- Carries a load frame's weight from the right hip, outside the thigh, to the front of the knee.
- Datum: lower knee bolt, on the floor of the knee's channel, which lies behind this piece. Outward means to the wearer's right.
- Knee: a channel 64 mm wide, whose sides end at height 53, with M6 bolts at heights 0 and 45. The leg must set from 15 mm shorter to 45 longer, in steps of 15.
- Hip: an upright 20 mm post, 108 mm outward and 86.5 mm rearward. It turns in two flanged bushes, 23 mm outside, whose flanges seat at heights 162 and 217.
- Above the upper flange sits the hip's collar, its front 20 mm ahead of the post. It must stop at 20° each way.
- The thigh and its padding fill a cylinder of 85 mm radius, 86.5 mm behind the datum.
- Load: 730 N, 86.5 mm behind the datum, and 79 N·m of tilt at the post.
- Outdoors; 200 a year.

The piece starts flat in front of the thigh, curves round it and ends at an upright post, loaded in bending all the way. A closed box is the lightest answer.

It is investment-cast in A356 as a channel open towards the leg, with 1.5 mm walls. A 1.5 mm plate welded over the back closes it to 63 x 27 mm, or 34,200 mm⁴. Bending of 730 N x 100 mm then gives 29 MPa. At 15 mm deep it would be about 57 MPa, near the alloy's fatigue strength before any landing.

Five settings with bolts 45 mm apart need eight holes. Each runs through a 10 mm boss, so the bolts squeeze solid metal and not the hollow box.

The outer edge curves outward at 46 mm radius, so that at the shortest setting the curve starts just above the channel. At 72 mm radius it would stand 32.55 mm from the middle at the top of the channel, where the channel's side is at 32 mm, and jam. The plate's designer is asked to follow the curve at 46.8 mm, which leaves 0.8 mm of the casting's edge for the weld.

The inside curves at 46 mm radius and clears the thigh. Two bulkheads keep the thin walls square, one where the piece starts to climb outward and one where it turns round the thigh.

The knuckle for the post is 28 mm across and 55 mm high, bored 23 mm for both bushes. An 11 mm nib on top stops the collar with its flanks.

CAD program (CadQuery, mm):

```python
"""Right thigh link.

The origin is on the leg's axis at the floor, 638 mm below the datum and 86.5 mm behind it; x runs outward and z up.
It is drawn as a left link, with its front toward -y, and mirrored at the end, so that its front faces +y.
"""

import cadquery as cq
from math import cos, radians, sin, tan

HIP_Z = 905
HIP_ROTATION = 20
LEAD_IN = 0.4
CLEAR = {4: 4.5, 5: 5.5, 6: 6.6, 8: 9}
ROW_PITCH = 15
LINK, LINK_W, LINK_BACK, LINK_EDGE = 27, 63, -86.5, 1
LINK_SKIN = 1.5
LINK_RIM = 1.5
LINK_COVER = 1.5
LINK_BOSS_D, LINK_WEB, LINK_END_WALL = 10, 1.5, 2.5
LINK_BULKHEADS, BULKHEAD_VENT = ((6, 733, -22), (37, 795, -58)), 4  # the middle of each and its slant, and the notch there
LINK_FOOT, LINK_TOP, LINK_SIDE_FOOT = 581, 855, 778
LINK_HOLES, LINK_TOP_HOLE = 8, 698
LINK_R, LINK_ANGLE = 46, 72  # round the side of the thigh
LINK_UPPER_EDGE = (((-LINK_W / 2, 690), (-LINK_W / 2, 786), (57, LINK_TOP), (86, LINK_TOP)), (150, 80))  # corners, and their radii
LINK_LOWER_EDGE = (((LINK_W / 2, 690), (LINK_W / 2, 728), (93, LINK_SIDE_FOOT), (104, LINK_SIDE_FOOT)), (46, 30))  # its first curve starts above the knee's channel, even at the shortest setting
LINK_SIDE_X, LINK_HEEL = 89, -16  # under the knuckle its side ends at this depth
POST_OUT = 108
KNUCKLE_R, KNUCKLE_PROUD, KNUCKLE_FOOT, NIB, NIB_W, NIB_Y = 14, 0.5, 800, 11, 11, -33  # the link ends in a knuckle for the post
POST_BUSH_D = 23
HIP_NECK_W = 40
AROUND = 120


def polar(radius, angle):
    return radius * cos(radians(angle)), radius * sin(radians(angle))


def mirrored(points):
    """A right half, followed by its left half."""
    return [*points, *((-x, y) for x, y in reversed(points) if x)]


def hole_row(top, count):
    return [top - k * ROW_PITCH for k in range(count)]


LINK_FRONT = LINK_BACK - LINK
LINK_SIN, LINK_COS = sin(radians(LINK_ANGLE)), cos(radians(LINK_ANGLE))
LINK_FLAT = POST_OUT + (KNUCKLE_R - KNUCKLE_PROUD - LINK_R - LINK + (LINK_BACK + LINK_R) * LINK_COS) / LINK_SIN  # so long that the link's side runs into its knuckle
LINK_CENTRE = (LINK_FLAT, LINK_BACK + LINK_R)
LINK_SIDE = (POST_OUT - LINK_FLAT) * LINK_COS - LINK_CENTRE[1] * LINK_SIN  # straight, from the bend to the knuckle
POST_SPOTS = [
    cq.Plane((POST_OUT, 0, LINK_TOP), (1, 0, 0), (0, 0, 1)),
    cq.Plane((POST_OUT, 0, KNUCKLE_FOOT), (1, 0, 0), (0, 0, -1)),
]
NIB_TIP = -HIP_NECK_W / 2 / cos(radians(HIP_ROTATION))
LINK_POCKET_END, LINK_POCKET_TOP = -KNUCKLE_R - 1, LINK_TOP - LINK_END_WALL
LINK_ROOF = ((LINK_FRONT, 824), (-72, LINK_POCKET_TOP - 1), (-60, LINK_POCKET_TOP))  # in the side it falls forward, so that the die's slide passes under the upper rim


def link_plan(lift):
    """All that lies behind a surface at this lift from the link's back, as far as its knuckle."""
    def on_bend(angle):
        x, y = polar(LINK_R + lift, angle - 90)
        return LINK_CENTRE[0] + x, LINK_CENTRE[1] + y

    bend_end = on_bend(LINK_ANGLE)
    end = bend_end[0] + LINK_SIDE * LINK_COS, bend_end[1] + LINK_SIDE * LINK_SIN
    return (
        cq.Workplane("XY")
        .moveTo(-LINK_W, LINK_BACK - lift)
        .lineTo(LINK_FLAT, LINK_BACK - lift)
        .threePointArc(on_bend(LINK_ANGLE / 2), bend_end)
        .lineTo(*end)
        .lineTo(end[0], 2 * KNUCKLE_R)
        .lineTo(-LINK_W, 2 * KNUCKLE_R)
        .close()
        .extrude(LINK_TOP + NIB)
    )


def link_outline(inset):
    (upper, upper_r), (lower, lower_r), end = LINK_UPPER_EDGE, LINK_LOWER_EDGE, POST_OUT + 2 * KNUCKLE_R
    rise = (POST_OUT, LINK_SIDE_FOOT), (end, 2 * KNUCKLE_FOOT - LINK_SIDE_FOOT)  # beside the post, the lower edge rises to the knuckle
    points = [(end, LINK_TOP), upper[2], upper[1], (-LINK_W / 2, LINK_FOOT), (LINK_W / 2, LINK_FOOT), *lower[1:3], *rise]
    radii = (*upper_r[::-1], 5.5, 5.5, *lower_r, 5.5)
    outline = cq.Workplane("XZ").moveTo(*points[0])
    for before, corner, after, radius in zip(points, points[1:], points[2:], radii):
        corner = cq.Vector(*corner)
        back = (cq.Vector(*before) - corner).normalized()
        ahead = (cq.Vector(*after) - corner).normalized()
        half = back.getAngle(ahead) / 2
        start = corner + back * (radius / tan(half))
        middle = corner + (back + ahead).normalized() * (radius / sin(half) - radius)
        stop = corner + ahead * (radius / tan(half))
        outline = outline.lineTo(start.x, start.y).threePointArc((middle.x, middle.y), (stop.x, stop.y))
    outline = outline.lineTo(*rise[1]).close()
    return outline.offset2D(-inset) if inset else outline


def link_heel(inset):
    """From the side: what is cut away under the knuckle, and this much more."""
    return (
        cq.Workplane("YZ", origin=(LINK_SIDE_X, 0, 0))
        .moveTo(LINK_HEEL - inset + AROUND / 2, KNUCKLE_FOOT + inset - AROUND / 2)
        .rect(AROUND, AROUND)
        .extrude(AROUND)
    )


def link_end_walls():
    """From the side: the walls at the heel, at the knuckle and under the nib"""
    return (
        cq.Workplane("YZ", origin=(LINK_SIDE_X, 0, 0))
        .polyline([
            (AROUND, KNUCKLE_FOOT),
            (AROUND, HIP_Z),
            (LINK_FRONT, HIP_Z),
            *LINK_ROOF,
            (LINK_POCKET_END, LINK_POCKET_TOP),
            (LINK_POCKET_END, KNUCKLE_FOOT + KNUCKLE_R),
            (LINK_HEEL - LINK_END_WALL, KNUCKLE_FOOT + LINK_END_WALL),
        ])
        .close()
        .extrude(AROUND)
        .union(link_heel(LINK_END_WALL))
    )


def thigh_link_skin():
    skin = link_plan(LINK).intersect(link_outline(0).extrude(AROUND))
    # the rim of the front, without the seams beside its bend and the end at the knuckle
    skin = (
        skin.faces()
        .filter(lambda face: face.normalAt().y < -0.2)
        .edges()
        .filter(lambda edge: edge.Center().x < LINK_FLAT - 0.1 or edge.BoundingBox().xlen > 0.1)
        .chamfer(LINK_EDGE)
    )
    skin = skin.cut(link_plan(LINK_COVER))

    # the knuckle
    knuckle = cq.Workplane("XY", origin=(POST_OUT, 0, KNUCKLE_FOOT)).circle(KNUCKLE_R).extrude(LINK_TOP - KNUCKLE_FOOT)

    # a nib, whose flanks stop the hip link's collar
    flank_x, flank_y = polar(KNUCKLE_R, -HIP_ROTATION)
    nib = (
        cq.Workplane("XY", origin=(POST_OUT, 0, LINK_TOP))
        .polyline(mirrored([(flank_x, NIB_Y), (flank_x, NIB_TIP + flank_y), (0, NIB_TIP)]))
        .close()
        .extrude(NIB)
        .intersect(link_plan(LINK - LINK_EDGE - 0.5))
        .cut(link_plan(LINK - NIB_W))
    )
    return skin.union(knuckle).union(nib)


def link_bulkheads():
    """They keep the box square where it curves; it vents and drains through a notch in each"""
    bulkheads = []
    for x, z, slant in LINK_BULKHEADS:
        spot = cq.Workplane("XZ", origin=(x, LINK_BACK - LINK_COVER, z)).transformed(rotate=(0, 0, slant))
        notch = spot.box(BULKHEAD_VENT, 2 * LINK_WEB, 2 * BULKHEAD_VENT, combine=False)
        bulkheads.append(spot.box(AROUND, LINK_WEB, AROUND, combine=False).cut(notch))
    return bulkheads[0].union(bulkheads[1])


def thigh_link_room():
    # a web along the row, with a boss for each hole
    web = (
        cq.Workplane("XZ")
        .moveTo(0, LINK_TOP_HOLE / 2)
        .rect(LINK_WEB, LINK_TOP_HOLE)
        .extrude(AROUND)
        .pushPoints([(0, z) for z in hole_row(LINK_TOP_HOLE, LINK_HOLES)])
        .circle(LINK_BOSS_D / 2)
        .extrude(AROUND)
    )
    return (
        link_outline(LINK_RIM)
        .extrude(AROUND, both=True)
        .cut(link_end_walls())
        .intersect(link_plan(LINK - LINK_SKIN))
        .cut(web)
        .cut(link_bulkheads())
    )


def thigh_link_casting():
    return thigh_link_skin().cut(thigh_link_room()).cut(link_heel(0))


def make_left_thigh_link():
    link = thigh_link_casting()
    for spot in POST_SPOTS:
        link = (
            link.copyWorkplane(cq.Workplane(spot))
            .pushPoints([(0, 0)])
            .cskHole(POST_BUSH_D, POST_BUSH_D + 2 * LEAD_IN, 90, depth=LINK_TOP - KNUCKLE_FOOT - 1)
        )
    return (
        link.copyWorkplane(cq.Workplane("XZ", origin=(0, LINK_FRONT, 0)))
        .pushPoints([(0, z) for z in hole_row(LINK_TOP_HOLE, LINK_HOLES)])
        .hole(CLEAR[6], LINK)
    )


result = make_left_thigh_link().mirror("XZ")
```
